This body carries a rotary table's platter and tilts with it through 135°; from the point where the platter's axis crosses the left-to-right tilt axis, the platter slides on a flat ring 384 to 448 mm across at 75 mm up, its 140 mm bearing cup pushes up on a shoulder at 8 mm, a cover fits a 142 mm bore at 84 mm down, and trunnions with 130 mm spigots seat 238 mm left and right. The worm's 76 mm sleeve lies parallel to the tilt axis, 215.7 mm back and 17.5 mm up, its collar bearing 284 mm left, and the 375 mm worm wheel turns between 10 and 32 mm up, below two opposed 14 mm clamp plungers at 42 mm, of which the front one can only be driven from below. It takes 300 kg, 3 kN cuts and 22 kN per plunger, among coolant; 30 a year.

Grey iron suits a sliding seat and damps cutting vibration. I cast it from a foam pattern that burns away in the sand, because the inside is wider than the 384 mm opening under the seat and a solid pattern could not be drawn out.

The shape is a bowl 512 mm across with 22 mm walls. Six 16 mm ribs tie the wall to a central hub, which carries the spindle's bearing. The lip under the platter is at least 22 mm thick, save over the worm and its sleeve, where it thins to 15.5 mm, and to 14.4 mm under the oil groove that runs round its face. Outside the sliding ring, over each trunnion spigot, only 10 mm of the rim is left, and 6.3 mm under the felt wiper's groove. A boss along the back encloses the worm and ends in a 156 mm nose for the sleeve's collar. Thick pads stand behind the trunnion seats and round both plunger bores; the front plunger gets a second, upright bore from the underside.

After stress relief the seats are turned and bored, and the ring face is scraped. A tapped drain hole lets spent oil and coolant out.

CAD program (build123d, mm):

```python
"""Housing."""

from math import asin, atan2, cos, degrees, dist, pi, radians, sin
from types import SimpleNamespace
from build123d import *

FACE = 119
PITCH = {4: 0.7, 6: 1, 8: 1.25, 10: 1.5, 12: 1.75, 16: 2}


def worm_drive(module, teeth, d, length, shift=0):
    """A single-start, right-handed worm of pitch diameter d and its wheel; normal module, 20 degrees."""
    helix = asin(module / (d + 2 * shift * module))
    radius = module * teeth / 2 / cos(helix)
    return SimpleNamespace(module=module, teeth=teeth, d=d, length=length, shift=shift, helix=helix, radius=radius, lead=pi * module / cos(helix),
                           distance=radius + shift * module + d / 2, worm_tip=d + 2 * module, wheel_tip=2 * (radius + (1.5 + shift) * module),
                           throat=d / 2 - module)


SEAT = 75
SPINDLE_D = 120
CUP_D = 140
CUP_W = 22
THRUST_Z, BOTTOM, COVER_T = 8, -84, 10
DRIVE = worm_drive(3, 120, 58, 60, shift=1)
WHEEL_W = 22
WORM_Y, WORM_Z = DRIVE.distance, 21
ECC_D = 76
THROW = 5
SWING = 90
ECC_Y, ECC_Z = WORM_Y + THROW * sin(radians(SWING / 2)), WORM_Z - THROW * cos(radians(SWING / 2))
STOP_X = 170
KEEP_T = 11
NOSE_X = 284
BOWL_D, BOWL_EDGE, WALL, OPENING_D = 512, -24, 22, 384
HUB_D, HUB_TOP, ROOM_D, COVER_D = 176, 20, 142, 180
SLOPE = degrees(atan2(BOWL_EDGE - BOTTOM - 14, (BOWL_D - COVER_D) / 2 - 3))  # of the bowl's underside
FELT_OD = 502
FELT_ID = 488
FELT_DEEP = 3.7
OIL_WAY = 412, 420, SEAT - 1.5, SEAT  # the groove round the platter's seat: diameters, floor, top
BOSS_TOP, BOSS_R, BOSS_BACK, BOSS_END, NOSE_D = 72, 60, 282, 110, 156
CLAMP_Z = 42
SHOE_D = 14
CLAMP_ANGLES = {"front": 226, "rear": 46}  # opposite, so that their forces cancel
WEDGE_R = 221
WEDGE_L = 50
WEDGE_MOUTH = -37
LOCK_X = 232
LOCK_R = 73
PAD_D = 10.2
INDEX_ANGLE = 122
INDEX_W = 50
INDEX_OUT = 284
INDEX_SCREW_R = 274
INDEX_PITCH = 35
TAG_PITCH = 26
OILER_D, OILER_L, PLUG_D, PLUG_L = 8, 9, 16, 10
FLANGE_X = 238
FLANGE_D = 130
COLLAR_X = 259
LOW, HIGH = (Align.CENTER, Align.CENTER, Align.MIN), (Align.CENTER, Align.CENTER, Align.MAX)
FLIP = Rot(180, 0, 0)
TO_RIGHT = Rot(0, 90, 0)
TO_LEFT = Rot(0, -90, 0)
TO_BACK = Rot(-90, 0, 0)
OUTWARD = {-1: TO_LEFT, 1: TO_RIGHT}


def circle(d, count, z, start=0, way=Location()):
    return [Rot(0, 0, start + 360 * k / count) * Pos(d / 2, 0, z) * way for k in range(count)]


def sunk(places, depth):
    return [place * Pos(0, 0, -depth) for place in places]


def tapped(size, length, **more):
    pitch = more.get("pitch", PITCH[size])
    return dict(d=round(size - pitch + 0.01, 1), depth=length + 3 * pitch, tap=size, tap_depth=length) | more


COVER_SCREWS = circle(161, 4, BOTTOM - COVER_T, 45, FLIP)
TRUNNION_SCREWS, TRUNNION_DOWEL = circle(105, 6, COLLAR_X, 30), circle(105, 1, COLLAR_X)
KEEP_SCREWS = circle(108, 4, NOSE_X + KEEP_T, 45)
CLAMPS = [Rot(0, 0, a) * Pos(BOWL_D / 2, 0, CLAMP_Z) * TO_RIGHT for a in CLAMP_ANGLES.values()]
WEDGE = Rot(0, 0, CLAMP_ANGLES["front"]) * Pos(WEDGE_R, 0)
ECC_AXIS = Pos(0, ECC_Y, ECC_Z) * TO_LEFT
ECC_STOP = Pos(-STOP_X, ECC_Y, BOSS_TOP - 2 * BOSS_R - 3) * FLIP
ECC_LOCK = Pos(-LOCK_X, ECC_Y, ECC_Z) * Rot(-117, 0, 0) * Pos(0, 0, LOCK_R)
INDEX = Rot(0, 0, INDEX_ANGLE) * Pos(0, 0, SEAT)
INDEX_SCREWS = [Pos(INDEX_SCREW_R, side * INDEX_PITCH / 2) for side in (-1, 1)]
TAG = Pos(-246, 208, BOSS_TOP)
TAG_PINS = [Pos(0, side * TAG_PITCH / 2) for side in (-1, 1)]
OILER = Pos(-LOCK_X, 141, BOSS_TOP)  # feeds the eccentric, by a way drilled on through the lock's hole
SEAT_OILER = Rot(0, 0, CLAMP_ANGLES["front"]) * Pos(BOWL_D / 2, 0, SEAT - 11) * TO_RIGHT
OIL_RISER = Rot(0, 0, CLAMP_ANGLES["front"]) * Pos(sum(OIL_WAY[:2]) / 4, 0, SEAT)
WORM_NIPPLE = Pos(0, BOSS_BACK, BOSS_TOP - BOSS_R) * TO_BACK
DRAIN = Rot(0, 0, 270) * Pos(BOWL_D / 2, 0, BOWL_EDGE) * Rot(0, -SLOPE, 0) * Pos(-32, 0) * FLIP  # the bowl empties here when it is tilted
PLUG = Pos(-76, BOSS_BACK - BOSS_R, BOSS_TOP - BOSS_R) * Rot(-35, 0, 0) * Pos(0, 0, BOSS_R - 1)
SHOE_HOLE, NIPPLE_HOLE = dict(d=SHOE_D, tap=16), tapped(6, 9, depth=36, counterbore=[10, 1])
HOUSING_HOLES = [*[([OUTWARD[side] * place for place in sunk(TRUNNION_SCREWS, COLLAR_X - FLANGE_X)], tapped(10, 23)) for side in (-1, 1)],
                 ([way * place for way in OUTWARD.values() for place in sunk(TRUNNION_DOWEL, COLLAR_X - FLANGE_X)], dict(d=10, depth=21, ream=True)),
                 (sunk(COVER_SCREWS, COVER_T) + [ECC_AXIS * place for place in sunk(KEEP_SCREWS, KEEP_T)], tapped(6, 13)),
                 (CLAMPS, SHOE_HOLE | dict(depth=68, tap_depth=38)),
                 ([WEDGE * Pos(0, 0, WEDGE_MOUTH) * FLIP], SHOE_HOLE | dict(depth=WEDGE_L + 3 - WEDGE_MOUTH, tap_depth=6 - WEDGE_MOUTH, counterbore=[20, 7])),
                 ([ECC_STOP], dict(d=10.2, depth=40, tap=12, tap_depth=39)),
                 ([ECC_LOCK], dict(d=PAD_D, depth=40, tap=12, tap_depth=27)),
                 ([INDEX * place for place in INDEX_SCREWS], tapped(4, 8)),
                 ([TAG * place for place in TAG_PINS], dict(d=2, depth=7)),
                 ([OILER], dict(d=4, depth=16)), ([OIL_RISER], dict(d=4, depth=12)), ([SEAT_OILER], dict(d=4, depth=52)),
                 ([OILER, SEAT_OILER], dict(d=OILER_D, depth=OILER_L, ream=True)), (sunk([ECC_LOCK], LOCK_R + ECC_D / 2 - 1), dict(d=6, depth=55)),
                 ([WORM_NIPPLE], NIPPLE_HOLE),
                 ([PLUG, DRAIN], tapped(PLUG_D, PLUG_L + 3, pitch=1.5, depth=26, counterbore=[PLUG_D + 2, 1]))]
HUB = [(ROOM_D + 1.4, BOTTOM), (ROOM_D, BOTTOM + 1.5), (ROOM_D, THRUST_Z - CUP_W - 3), (CUP_D, THRUST_Z - CUP_W - 1), (CUP_D, THRUST_Z), (SPINDLE_D + 2, THRUST_Z),
       (SPINDLE_D + 2, HUB_TOP + 1)]


def corners(outline):
    """A half section as (radius, station) points, with its chamfers."""
    plain, points = [(p[0] / 2, p[1]) for p in outline], []
    for k, (p, (_, _, *size)) in enumerate(zip(plain, outline)):
        sides = plain[k - 1], plain[(k + 1) % len(plain)]
        points += [tuple(a + (b - a) * size[0] / dist(p, q) for a, b in zip(p, q)) for q in sides] if size else [p]
    return points


def section(outline):
    with BuildSketch(Plane.XZ) as half:
        Polygon(*corners(outline), align=None)
    return half.sketch


def channel(inner, outer, start, end):
    return section([(inner, start), (outer, start), (outer, end), (inner, end)])


def turned(outline):
    with BuildPart() as piece:
        revolve(section(outline), Axis.Z)
    return piece.part


def hole(d, depth, tap=0, tap_depth=0, counterbore=(), countersink=0, **_):
    with BuildPart() as drilled:
        with Locations((0, 0, 1)):
            for size, deep in [(d, depth), *[(tap, tap_depth)] * bool(tap), *[counterbore] * bool(counterbore)]:
                Cylinder(size / 2, deep + 1, align=HIGH)
        if countersink:
            Cone(0, countersink / 2, countersink / 2, align=HIGH)
    return drilled.part


def holes(table):
    return [place * shape for places, size in table for shape in [hole(**size)] for place in places]


def housing_casting(stock=0):
    """The housing before it is drilled, with this much stock on its faces and bores."""
    rim, top = BOWL_D / 2, SEAT + stock
    with BuildPart() as housing:
        with BuildSketch(Plane.XZ) as bowl:
            Polygon((0, BOTTOM - stock), (COVER_D / 2 + 3, BOTTOM - stock), (COVER_D / 2 + 3, BOTTOM + 14), (rim, BOWL_EDGE), (rim, top), (0, top), align=None)
            fillet(bowl.vertices().group_by(Axis.X)[-1].sort_by(Axis.Y)[0], 16)
        revolve(axis=Axis.Z)
        with BuildPart() as boss:  # worm boss, and its web to the bowl
            with BuildSketch(Plane.YZ.offset(-rim + 1)):
                with Locations((BOSS_BACK - 2 * BOSS_R, BOSS_TOP - BOSS_R)):
                    SlotOverall(4 * BOSS_R, 2 * BOSS_R)
            extrude(amount=rim - 1 + BOSS_END)
            fillet(boss.faces().sort_by(Axis.X)[-1].edges(), 40)
            fillet(boss.faces().sort_by(Axis.X)[0].edges(), 3)
        with Locations(ECC_AXIS):
            add(turned([(0, rim - 6), (96, rim - 6), (NOSE_D, NOSE_X - 14, 2), (NOSE_D, NOSE_X + stock), (0, NOSE_X + stock)]))
        with BuildSketch(Plane(INDEX).offset(stock)):
            with Locations((INDEX_OUT - 19, 0)):
                RectangleRounded(50, INDEX_W + 18, 4)
        extrude(amount=-32 - stock)
        with Locations(ECC_LOCK * Pos(0, 0, stock), ECC_STOP * Pos(0, 0, stock)):
            Cylinder(14, 20 + stock, align=HIGH)
        with BuildSketch(Plane.XZ) as room:
            Polygon((HUB_D / 2, BOTTOM + 36), (rim - WALL, BOWL_EDGE + 17), (rim - WALL, SEAT - 30), (OPENING_D / 2, SEAT - WALL), (OPENING_D / 2, top), (0, top),
                    (0, HUB_TOP), (HUB_D / 2, HUB_TOP), align=None)
            fillet([v for v in room.vertices() if v.Y < 0 or v.X > OPENING_D / 2], 8)
        revolve(axis=Axis.Z, mode=Mode.SUBTRACT)
        with BuildPart() as inside:
            with BuildSketch(*[Plane.XZ.rotated((0, 0, 60 * k)) for k in range(6)]):  # ribs
                Polygon((HUB_D / 2 - 8, BOTTOM + 28), (rim - WALL + 6, BOWL_EDGE + 9), (rim - WALL + 6, 4), (HUB_D / 2 - 8, 4), align=None)
            extrude(amount=8, both=True)
            with Locations(*sunk(CLAMPS, 12)):
                Cylinder(20, 60, align=HIGH)
            with Locations(WEDGE * Pos(0, 0, CLAMP_Z)):
                Cylinder(18, CLAMP_Z - BOWL_EDGE - 4, align=HIGH)
            with Locations(ECC_AXIS * Pos(0, 0, 90)):
                Cylinder(ECC_D / 2 + 14, 120, align=LOW)
            with Locations(*[OUTWARD[side] * Pos(0, 0, rim - 2) for side in (-1, 1)]):
                Cylinder(FLANGE_D / 2 + 14, 54, align=HIGH)
            with Locations((0, 0, WORM_Z - WHEEL_W / 2 - 5)):
                Cylinder(OPENING_D / 2, FACE, align=LOW, mode=Mode.SUBTRACT)
            split(bisect_by=Plane.XY.offset(top), keep=Keep.BOTTOM)
        with BuildSketch(Plane.YZ.offset(8 - LOCK_X)):  # room in the web
            with Locations((124, BOSS_TOP - BOSS_R + 3)):
                RectangleRounded(72, 70, 10)
        extrude(amount=100, mode=Mode.SUBTRACT)
        with Locations(ECC_AXIS * Pos(0, 0, -55)):  # room for the worm
            Cylinder(ECC_D / 2 + 4, 145, align=LOW, mode=Mode.SUBTRACT)
        with Locations(ECC_AXIS):
            Cylinder(ECC_D / 2 - stock, NOSE_X + stock, align=LOW, mode=Mode.SUBTRACT)
        with Locations(*[OUTWARD[side] * Pos(0, 0, FLANGE_X + stock) for side in (-1, 1)]):
            Cylinder(FLANGE_D / 2 - stock, 30, align=LOW, mode=Mode.SUBTRACT)
        with Locations((0, 0, HUB_TOP)):
            Cylinder(SPINDLE_D / 2 + 1 - stock, HUB_TOP - BOTTOM, align=HIGH, mode=Mode.SUBTRACT)
        with Locations((0, 0, THRUST_Z - stock)):
            Cylinder(CUP_D / 2 - stock, THRUST_Z - BOTTOM, align=HIGH, mode=Mode.SUBTRACT)
    return housing.part


with BuildPart() as housing:
    add(housing_casting())
    revolve(channel(FELT_ID, FELT_OD, SEAT - FELT_DEEP, SEAT), Axis.Z, mode=Mode.SUBTRACT)
    revolve(channel(*OIL_WAY), Axis.Z, mode=Mode.SUBTRACT)
    revolve(section([(0, BOTTOM), *HUB, (0, HUB_TOP + 1)]), Axis.Z, mode=Mode.SUBTRACT)
    add(holes(HOUSING_HOLES), mode=Mode.SUBTRACT)

result = housing.part
```
